- The long link of a prosthetic thumb, between its knuckle and its tip. 50 a year, worn bare.
- Datum: knuckle pin axis; z toward the tip, palm side -y.
- Knuckle: 3 mm pin in a 7 mm slot whose floor lies at z = -8.4. Travel 0 to 60°, with a stop when straight. The link turns on the pin in a flanged bush, 4.5 across and 5 long with a 7.5 × 0.75 flange, which goes in from +x, opposite the roller.
- Tip joint: 2 mm pin at z = 50.5, travel 0 to 80°. The tip has a 5.6 mm tongue, whose sole lies 7.65 from the pin toward the knuckle.
- A 0.8 mm tendon at 79 N arrives 5.8 in front of the knuckle pin and continues to the tip.
- The return spring must be housed inside: 6.5 across, 20.5 long when free and 25.9 at its full 16 N with the thumb closed, with an eye at each end. Its cord passes 3.6 behind the knuckle pin.
- A coupling cord crosses from a roller on the knuckle pin, 4.6 in front of that pin and 2.55 off centre, to 3.45 behind the tip pin.

The spring decides the shape. It hangs on a 2 mm pin at z = 36.3, 6.2 behind the centre line, so that it pulls toward its cord's lever. Its eye then reaches about 9.3 mm back, where a plain oval body would already have wall. A raised back, 11.5 wide and up to 12.2 from the centre line, makes the room. The spring goes in through a 7 × 8.4 window in the floor of the tip's slot.

With the thumb closed, the spring's lower end comes within 0.3 mm of the shoulder's inner face at z = 12. The eye of the 1 mm cord is 2.8 wide round the 0.8 mm wire there. In a slot of 1.2, which is enough for the cord alone, the eye would jam before the thumb is fully closed. The slot through the shoulder is therefore 3.2 wide from z = 9 up into the hollow, which leaves 1.4 mm of the tongue on each side of it.

The link is A356, investment cast hollow with 1.2 mm walls, since no cutter could reach this cavity. The tongue at the knuckle is 6 wide and deep enough for its sole to stand on the slot's floor when the thumb is straight. That is the stop.

The tendon runs straight between two lips of 4 mm radius, from 6.8 to 5.3 in front of the centre line. The far cheeks are cored out between their rims and the pin's boss, to save mass. Outside, the lower sleeve stands slightly proud of the tapered nose.

CAD program (build123d, mm):

```python
"""Thumb proximal."""

import math
from typing import NamedTuple
from build123d import *

CORD_D = 1


class Hinge(NamedTuple):
    shoulder: float  # from the pin to the outer link's shoulder
    cheek: float  # radius of the inner link's cheeks
    tongue: float  # radius of the tongue on the palm side
    floor: float  # from the pin to the floor of the fork
    leaves: float  # lever at which the tendon leaves the floor
    enters: float  # lever at which it enters the shoulder
    lip: float  # from the pin to where the outer link's channel begins to flare
    back: float  # lever of the cord behind the pin: a knuckle's return cord, or the coupling cord of the joint before
    front: float  # lever of the coupling cord on the roller, equal to the next joint's back lever times their ratio
    pin: tuple  # diameter and length
    travel: float  # degrees
    eye: tuple = ()  # y and z of the pin in the tongue that takes the back cord's eye
    anchor: tuple = ()  # y and z of the pin in the fork that takes the front cord's eye
    side: int = 1  # on which the roller lies


MCP = Hinge(7.2, 6.9, 6.2, 8.3, 4.8, 6.5, 12, 3.6, 4.4, (3, 16), 90, (4.1, 5.5), (6.2, -5.8))
THUMB_MCP = Hinge(10.6, 9.5, 8, 8.4, 5.8, 6.8, 14, 3.6, 4.6, (3, 14), 60, (), (4, -12), -1)
THUMB_IP = Hinge(7.4, 7, 5.4, 7.7, 5.3, 4.3, 11, 3.45, 0, (2, 12), 80)
WALL = 1.2
SHOULDER_T = 1.4
TONGUE_W = 6
TIP_TONGUE_W = 5.6
FORK_W = 7
STOP_GAP = 0.05
BUSHES = {3: (4.5, 5, 7.5, 0.75), 2: (3.5, 3, 5, 0.5)}
BUSH_FACE = 3.3
ROLLER_W = 1.5
ROLLER_ROOM = 0.55
RIM_FRONT, RIM_BACK, KNUCKLE_RIM_BACK, RIM_LIP = 146, -60, -40, 166  # angles of the ends of the rim round a roller, and of the lip in front of it
ROLLER_X = BUSH_FACE - ROLLER_W / 2
PIN_GRIP = 0.05
PIN_MOUTH = 0.5
PIN_STEP = 0.5
ANCHOR = (2, 10)
EYE_PIN = (2, 6)
PIN_BOSS_D = 4.4
CHANNEL_D = 1.6
CHANNEL_SLOPE = 0.15
LIP_R = 4
LANE_W = 1.2
CORE_PRINT = 2.5
LIP_L = LIP_R * math.sin(math.radians(45))
FULLNESS = 0.45
THUMB_PROXIMAL_L = 50.5
THUMB_SEAM_Z = 28.5  # the sleeve stands proud of the nose
THUMB_SLEEVE_ROWS = [(THUMB_MCP.shoulder, 19.6, 19.6, 0.6), (THUMB_SEAM_Z, 20.2, 21.2, 0.4)]
THUMB_NOSE_ROWS = [(THUMB_SEAM_Z, 18.8, 19.8, 0.4), (40, 17, 19, 0.2), (50, 14.8, 15.6, 0.3), (58.5, 12.4, 12.4, 0.4)]
THUMB_PAD, THUMB_PAD_W, THUMB_PAD_ROUND = [(11, 11), (12.2, THUMB_SEAM_Z), (10.8, 40.5)], 11.5, 1.8  # y and z along the raised back
MCP_HEEL = (6, (10.4, -1.5), 9.8)
HEEL_HOLE_D, HEEL_HOLE_AT, HEEL_HOLE_L, FLOOR_NOTCH = 1.2, (1.8, 3), 2.5, (7, 3)
POST_AT = (0, 6.2, 36.3)
SPRING_WINDOW = 8.4
EYE_SLOT_W, EYE_SLOT_Z = 3.2, 9  # the return cord's eye is 2.8 wide on the spring's wire


def polar(r, angle):
    return r * math.cos(math.radians(angle)), r * math.sin(math.radians(angle))


def at(place, *point):
    return (place * Pos(*point)).position


class Casting(NamedTuple):
    pattern: Part  # the outside
    core: Part  # the hollow, the fork's slot and the cords' ways
    holes: list  # drilled along the x of a place: place, diameter, start and end


def bore(a, b, d, past=0.0):
    """A straight channel from a to b, which runs on by past at each end."""
    along = (Vector(b) - Vector(a)).normalized()
    return Solid.make_cylinder(d / 2, (Vector(b) - Vector(a)).length + 2 * past, Plane(Vector(a) - along * past, z_dir=along))


def limb(rows, inset=0.0):
    """A smooth body along z through full, rounded sections (z, width, depth, y)."""
    with BuildPart() as body:
        for z, width, depth, y in rows:
            with BuildSketch(Plane.XY.offset(z)):
                with Locations((0, y)):
                    RectangleRounded(width - 2 * inset, depth - 2 * inset, FULLNESS * min(width, depth) - inset)
        loft()
    return body.part


def across(profile, width, x=0.0):
    """A side profile in y and z, extruded evenly about x."""
    with BuildPart() as slab:
        extrude(Plane.YZ.offset(x - width / 2) * profile, amount=width, dir=(1, 0, 0))
    return slab.part


def side_polygon(*corners):
    with BuildSketch() as profile:
        Polygon(*corners, align=None)
    return profile.sketch


def side_box(y0, z0, y1, z1, width=30.0, x=0.0):
    return across(side_polygon((y0, z0), (y1, z0), (y1, z1), (y0, z1)), width, x)


def entered(place, side):
    """A pin's place, turned so that the pin comes from the given side: 1 for +x, -1 for -x."""
    return place * Rot(0, 0, 90 + 90 * side)


def pin_mouth(place, pin):
    """The cast lead-in of a pin's seat."""
    r, mouth, entry = (pin[0] - PIN_GRIP) / 2 - 0.1, (pin[0] + PIN_MOUTH) / 2, pin[1] / 2
    with BuildPart() as hole:
        with BuildSketch():
            Polygon((-entry - 7, 0), (0.6 - entry, 0), (0.6 - entry, r), (-entry - 0.1, mouth), (-entry - 7, mouth), align=None)
        revolve(axis=Axis.X)
    return place * hole.part


def pin_seat(place, pin, punched=True):
    """A seat down to the shoulder that stops the pin; the smaller hole beyond lets a punch in."""
    d, half = pin[0], pin[1] / 2
    return [(place, d - PIN_STEP, -half, half + 4)] * punched + [(place, d - PIN_GRIP, -half, half)]


def pin_bosses(place, gap):
    return [bore(at(place, side * gap / 2, 0, 0), at(place, side * 12, 0, 0), PIN_BOSS_D) for side in (-1, 1)]


def thrust_d(hinge):
    """The face round a pin on which the bush's flange runs."""
    return BUSHES[hinge.pin[0]][2] + 0.7


def tongue_width(hinge):
    return TONGUE_W if hinge.front else TIP_TONGUE_W


def tongue_holes(hinge):
    """The bush's seat, and that of the pin for the back cord's eye."""
    half = tongue_width(hinge) / 2
    return [(Pos(), BUSHES[hinge.pin[0]][0], -half, half + 0.5)] + [(Pos(0, *hinge.eye), EYE_PIN[0] - PIN_GRIP, -half, half + 0.5) for _ in hinge.eye[:1]]


def diagonal(inner, outer, length):
    """Where a link's coupling cord leaves the roller on one pin and meets the back of the next, and its slope."""
    slope = math.degrees(math.asin((inner.front + outer.back) / length))
    return Vector(inner.side * ROLLER_X, *polar(inner.front, 180 - slope)), Vector(0, *polar(outer.back, -slope)) + Vector(0, 0, length), slope


def coupling_way(inner, outer, length, width=ROLLER_W + 0.6):
    """The coupling cord's way from the roller through the shoulder."""
    start, end, _ = diagonal(inner, outer, length)
    low, high = (start + (end - start) * (z - start.Z) / (end.Z - start.Z) for z in (inner.front / 2, inner.shoulder + SHOULDER_T + 0.5))
    half = CHANNEL_D / 2 + 0.1
    return across(side_polygon((low.Y - half, low.Z), (low.Y + half, low.Z), (high.Y + half, high.Z), (high.Y - half, high.Z)), width, inner.side * (BUSH_FACE - width / 2))


def lip(start, ahead, beyond):
    """A channel's mouth. Its palm side falls away in an arc, on which the tendon bends."""
    plane = Plane(start, x_dir=Vector(0, -1, 0) + ahead * ahead.Y, z_dir=ahead)
    with BuildPart() as mouth:
        for angle in (0, 15, 30, 45, 60):
            sag, length = polar(LIP_R, angle)
            with BuildSketch(plane.offset(length)) as section:
                with Locations(((LIP_R - sag) / 2, 0)):
                    Ellipse((CHANNEL_D + LIP_R - sag) / 2 + 0.05, CHANNEL_D / 2 + (LIP_R - sag) / 6 + 0.04)
        loft()
        extrude(section.sketch, amount=beyond, dir=ahead)
    return mouth.part


def tendon_ends(inner, outer, length):
    """The straight between a link's two lips; in a short link its ends draw together, so that it has no jog."""
    top, middle = length - outer.floor - LIP_L, (inner.enters + outer.leaves) / 2
    half = min(inner.enters - middle, CHANNEL_SLOPE * (top - inner.lip) / 2)
    return Vector(0, -middle - half, inner.lip), Vector(0, half - middle, top)


def tendon_channel(inner, outer, length):
    low, high = tendon_ends(inner, outer, length)
    ahead = (high - low).normalized()
    return [bore(low, high, CHANNEL_D, 0.1), lip(low, -ahead, max(inner.lip - inner.shoulder - 3.2, 0.5)), lip(high, ahead, 0.5)]


def lip_pads(inner, outer, length):
    """The metal that stands in a link's hollow round its two lips."""
    low, high = tendon_ends(inner, outer, length)
    return [side_box(-15, 0, low.Y + 0.2, low.Z + 0.6), side_box(-15, high.Z - 0.5, high.Y + 0.3, length)]


def recessed(hinge, outline):
    """A tongue from its side outline, with the recesses for the bush's flange and for the roller, which opens over a lip for the cord."""
    _, _, flange, thickness = BUSHES[hinge.pin[0]]
    with BuildPart() as tongue:
        add(across(outline, tongue_width(hinge)))
        if hinge.front:
            room, back = hinge.front + ROLLER_ROOM, KNUCKLE_RIM_BACK if hinge is MCP else RIM_BACK
            lip_middle = polar(room + LIP_R, RIM_LIP)
            with BuildSketch() as recess:
                Polygon((0, 0), polar(room, RIM_FRONT), lip_middle, (-20, -20), polar(25, back), align=None)
                with Locations(lip_middle):
                    Circle(LIP_R, mode=Mode.SUBTRACT)
                Circle(room)
            add(across(recess.sketch, ROLLER_W, hinge.side * ROLLER_X), mode=Mode.SUBTRACT)
            add(bore((hinge.side * (thickness - BUSH_FACE), 0, 0), (-hinge.side * TONGUE_W, 0, 0), flange + 0.3), mode=Mode.SUBTRACT)
    return tongue.part


def thumb_tongue(hinge, heel):
    """A deep tongue, whose sole stands on the fork's floor when the joint is straight."""
    t, sole, top = hinge.tongue, STOP_GAP - hinge.floor, hinge.shoulder
    with BuildSketch() as outline:
        with BuildLine():
            ThreePointArc((-t, 0), (-0.62 * t, 0.72 * sole), (2, sole))
            Line((2, sole), (heel[0], sole))
            TangentArc(heel[1], (heel[0], sole), tangent=(0, -1))
            Polyline(heel[1], (heel[2], top - 0.2), (heel[2] - 2, top + 1), (2 - t, top + 1), (-t, top - 0.5), (-t, 0))
        make_face()
    return recessed(hinge, outline.sketch)


def thumb_lane(hinge, reach):
    """One groove round the pin takes the tendon in front and the cord behind, which goes on through the shoulder."""
    r, top, low, front = hinge.back - CORD_D / 2, hinge.shoulder + SHOULDER_T + 0.5, -hinge.floor - CORE_PRINT, -hinge.tongue - CORE_PRINT
    with BuildSketch() as groove:
        with BuildLine():
            ThreePointArc((-r, 0), (0, -r), (r, 0))
            Polyline((r, 0), (r, top), (reach, top), (reach, low), (front, low), (front, hinge.shoulder), (-r, hinge.shoulder), (-r, 0))
        make_face()
    return across(groove.sketch, LANE_W)


def thumb_cheeks(hinge):
    """What is cut away to leave two round cheeks."""
    r, lean = hinge.cheek, math.radians(hinge.travel)
    front, back = polar(r, 90 + hinge.travel), polar(r, 15)
    ledge = (front[0] - (front[1] + hinge.floor) / math.tan(lean), -hinge.floor)
    with BuildSketch() as waste:
        with BuildLine():
            ThreePointArc(front, (0, r), back)
            Polyline(back, (back[0] + 5.4, back[1] - 20), (25, back[1] - 20), (25, 25), (-25, 25), (-25, -hinge.floor - 6), ledge, front)
        make_face()
    return across(waste.sketch, 30)


def thumb_slot(hinge, inset=0.0, width=FORK_W):
    """The slot between the cheeks, whose floor is notched at the back; with an inset, the room that the hollow leaves for that floor."""
    out, floor, (notch, drop) = hinge.cheek + 5, -hinge.floor - inset, FLOOR_NOTCH
    return across(side_polygon((-out, floor), (notch - inset, floor), (notch + 1 - inset, floor - drop), (out, floor - drop - 0.8), (out, out), (-out, out)), width)


def cheek_pockets(hinge, body):
    """What is cored out of the thumb's cheeks, between their rims and the pin's boss; the body lies about the pin."""
    with BuildSketch() as ring_profile:
        Circle(hinge.cheek - WALL)
        Circle(thrust_d(hinge) / 2, mode=Mode.SUBTRACT)
    with BuildPart() as pockets:
        add(across(ring_profile.sketch, 30))
        add(body, mode=Mode.INTERSECT)
    return pockets.part


def thumb_pad(inset=0.0):
    """The raised back of the thumb's proximal link."""
    ridge = [(y - inset, z + inset * (1 - k)) for k, (y, z) in enumerate(THUMB_PAD)]
    with BuildPart() as pad:
        add(across(side_polygon((0, ridge[0][1]), *ridge, (0, ridge[-1][1])), THUMB_PAD_W - 2 * inset))
        fillet([e for e in pad.edges() if e.center().Y > ridge[-1][0] + 0.3 and abs(e.center().X) > 1], THUMB_PAD_ROUND - inset / 2)
    return pad.part


def thumb_proximal():
    length, post = THUMB_PROXIMAL_L, Pos(POST_AT)
    fork, floor = Pos(0, 0, length), length - THUMB_IP.floor
    sleeve = [THUMB_SLEEVE_ROWS[0], THUMB_NOSE_ROWS[0]]
    with BuildPart() as pattern:
        for body in (limb(THUMB_SLEEVE_ROWS), limb(THUMB_NOSE_ROWS), thumb_pad(), thumb_tongue(THUMB_MCP, MCP_HEEL)):
            add(body)
        add([fork * thumb_cheeks(THUMB_IP), pin_mouth(entered(fork, 1), THUMB_IP.pin), pin_mouth(post, ANCHOR)], mode=Mode.SUBTRACT)
    with BuildPart() as core:
        for body in (limb(sleeve, WALL), limb(THUMB_NOSE_ROWS, WALL), thumb_pad(WALL)):
            add(body)
        add([side_box(-15, 0, 15, THUMB_MCP.shoulder + SHOULDER_T), fork * thumb_slot(THUMB_IP, SHOULDER_T, 30), *lip_pads(THUMB_MCP, THUMB_IP, length),
             *pin_bosses(post, PIN_BOSS_D)], mode=Mode.SUBTRACT)
        window = side_box(-SPRING_WINDOW / 2, floor - SHOULDER_T - 0.5, SPRING_WINDOW / 2, length, FORK_W)  # the spring goes in here
        eye_slot = side_box(THUMB_MCP.back - CORD_D / 2, EYE_SLOT_Z, POST_AT[1] + 1, THUMB_MCP.shoulder + SHOULDER_T + 0.5, EYE_SLOT_W)  # the cord's eye comes down into it
        add(fork * cheek_pockets(THUMB_IP, fork.inverse() * limb(THUMB_NOSE_ROWS, WALL)))
        for way_through in (fork * thumb_slot(THUMB_IP), window, thumb_lane(THUMB_MCP, POST_AT[1] + 1), eye_slot, coupling_way(THUMB_MCP, THUMB_IP, length, BUSH_FACE), *tendon_channel(THUMB_MCP, THUMB_IP, length)):
            add(way_through)
    heel_hole = (Pos(HEEL_HOLE_AT[0], MCP_HEEL[1][0], HEEL_HOLE_AT[1]) * Rot(0, 0, -90), HEEL_HOLE_D, 0, HEEL_HOLE_L)
    return Casting(pattern.part, core.part, [*tongue_holes(THUMB_MCP), *pin_seat(entered(fork, 1), THUMB_IP.pin), *pin_seat(post, ANCHOR, False), heel_hole])


casting = thumb_proximal()

with BuildPart() as part:
    add(casting.pattern)
    add(casting.core, mode=Mode.SUBTRACT)
    for place, d, start, end in casting.holes:
        add(bore(at(place, start, 0, 0), at(place, end, 0, 0), d), mode=Mode.SUBTRACT)

result = part.part
```
